- Sweeps dirt off the pool floor towards a suction mouth under a cleaning robot.
- Datum: the tray's flat underside, z = 0, 28 mm above the floor; x = 0 on the screw line, positive towards the mouth.
- Three screws at y = 0 and ±85 mm, on tray collars 6 mm across and 2.55 mm long, with 11 mm washer heads.
- The mouth's wall begins at x = 14.5 mm.
- The wheels' inner faces stand at y = ±129 mm.
- The robot moves both ways along x with a push of only about 3 N, so drag must stay low.
- Tiles, concrete and liner; the liner must not be scratched.
- Chlorinated water, 5 to 35 °C.
- 40,000 a year, replaceable by the owner.

A liner that mustn't be scratched and a push of only 3 N both ask for soft fingers, not stiff bristles. I mould back and tufts in one piece of TPE, which saves setting bristles and makes a simple spare part.

One row of 43 tufts at 5.5 mm pitch makes the strip 236.5 mm long, which fits between the wheels. Each tuft is 3 mm thick at the root and about 2 mm at the tip. The taper lets it bend near the floor and draw out of the mould. The tips just reach the floor, 28 mm down, so they sweep without carrying weight. The drag still has to be measured.

The row stands 8 mm from the screws, towards the mouth, and the back ends 3.5 mm short of the mouth's wall. The back is 3 mm thick and the collars 2.55 mm long, so the screws grip it with a squeeze of 0.45 mm and no more.

The part in CadQuery (millimetres):

```python
"""Brush strip. z = 0 is the top of its back, x = 0 the row of tufts, whose soft tips sweep the floor."""

import cadquery as cq

COLLAR_HOLE = 6.2
FLOOR = 28
BRUSH_X, TUFTS, TUFT_D, TUFT_PITCH, BRUSH_BACK, BRUSH_SCREW_X, BRUSH_SCREW_Y = 73, 43, 3, 5.5, 3, 65, (-85, 0, 85)

length = TUFTS * TUFT_PITCH
back = cq.Sketch().rect(16, length).vertices().fillet(2)

brush = cq.Workplane("XY", origin=(-5, 0, 0)).placeSketch(back).extrude(-BRUSH_BACK, taper=2)

tufts = (
    cq.Workplane("XY", origin=(0, 0, -BRUSH_BACK))
    .rarray(1, TUFT_PITCH, 1, TUFTS)
    .circle(TUFT_D / 2)
    .extrude(-(FLOOR - BRUSH_BACK), taper=1.2)
)
brush = brush.union(tufts)

screws = (
    cq.Workplane("XY")
    .pushPoints([(BRUSH_SCREW_X - BRUSH_X, y) for y in BRUSH_SCREW_Y])
    .circle(COLLAR_HOLE / 2)
    .extrude(FLOOR, both=True)
)
result = brush.cut(screws)
```
